Two of these locate the headstock of a balancing machine on its bed, so that the spindle points along the line on which the supports travel. Bolts do the clamping.

- Datum: the bed's top face, on which the headstock's base plate rests.
- Above it: the base plate, 25 mm thick, with two 18 mm holes 390 mm apart. The nearest wall stands 23 mm from a hole's axis.
- Below it: a T-slot with a throat 18 mm wide and 18 mm deep. Its edges are broken by 0.5 mm.
- The headstock may stand skew by no more than 0.1 mm per metre.
- The parts must stay in the base plate when the headstock is lifted off.
- Side load while setting up: 800 N, to slide 270 kg with a friction of 0.3.
- 60 a year.

Each pin must sit tight in the base plate and slide closely into the slot, so it has two diameters. The upper 25 mm measures 18.03 mm and is pressed into the 18 mm hole. The lower 11 mm measures 17.98 mm, which leaves 0.02 mm of play in the throat. Over 390 mm that allows a skew of 0.02 / 0.39 = 0.05 mm per metre, half of what is permitted.

The tip uses 11 of the throat's 18 mm. Even if one pin takes the whole 800 N, the shear in it is only 800 / (18² x 0.785) = 3.1 MPa.

A head of 22 mm, 3 mm high, stops the pin at the right depth as it is pressed in from above, and keeps it from dropping through. A chamfer of 1 mm leads the tip into hole and slot.

The pins are turned from C45 bar, with the two fitting diameters ground, as 0.05 mm separates a press fit from a sliding one.

The part in CadQuery (millimetres):

```python
"""Head pin."""

import cadquery as cq

SLOT_THROAT = 18
HEAD_BASE = 25
HEAD_PIN_L = 36
PRESS = 0.03  # interference in the base plate's hole

pin = (
    cq.Workplane("XY", origin=(0, 0, HEAD_BASE - HEAD_PIN_L))
    .circle((SLOT_THROAT - 0.02) / 2)
    .extrude(HEAD_PIN_L - HEAD_BASE)
    .faces(">Z")
    .workplane()
    .circle((SLOT_THROAT + PRESS) / 2)
    .extrude(HEAD_BASE)
    .faces(">Z")
    .workplane()
    .circle((SLOT_THROAT + 4) / 2)
    .extrude(3)
    .faces("<Z or >Z")
    .edges()
    .chamfer(1)
)

result = pin
```
